A pouch battery in a small aircraft sits between a wall in front and a catch behind, and it must not rattle or be hurt in a nose-first knock.

- Distance from wall to catch: 39.5 mm. Battery length: 38 mm, with a pouch's usual scatter.
- Battery: 10.5 g, front face 20 x 7.5 mm with rounded edges.
- Wall: measured from its centre line and the battery's underside, it reaches past the battery on both sides and up to 7.3 mm. A gap 6.5 mm wide in its middle is left for a camera cable.
- The part stays on the wall while batteries are changed, and must not snag them.
- 200,000 a year.

There is 1.5 mm to fill, and the amount varies from battery to battery, so the filler has to be soft. I take self-adhesive foam 2 mm thick. At the nominal length it is squeezed by 0.5 mm, a quarter of its thickness: enough to keep the battery against its catch, with more travel left for a long pouch or a knock. The squeeze runs out at a battery length of 37.5 mm. A shorter one would be loose, so the order for batteries must rule it out.

The outline is 18 x 6 mm. It stays inside the battery's 20 x 7.5 mm face and below the wall's top edge, so nothing overhangs to be caught. The length also spans the 6.5 mm cable gap and leaves about 5.7 mm of glued foam on each side of it. Corners of 1 mm radius are less likely to peel than sharp ones.

A flat shape like this is cut from strip on a steel-rule die, which costs little, and the adhesive saves any fastening.

The model, in OpenSCAD:

```openscad
// Battery pad. Self-adhesive foam, as cut.
//
// It is drawn lying flat, with the middle of its glued face at the origin.
// On the wall, that point is on the centre line, 3.75 above the battery's underside.

$fn = 96;

PAD = [18, 6, 2];
PAD_R = 1;

module pad() {
    linear_extrude(height = PAD[2])
        offset(r = PAD_R)
            square([PAD[0] - 2 * PAD_R, PAD[1] - 2 * PAD_R], center = true);
}

pad();
```
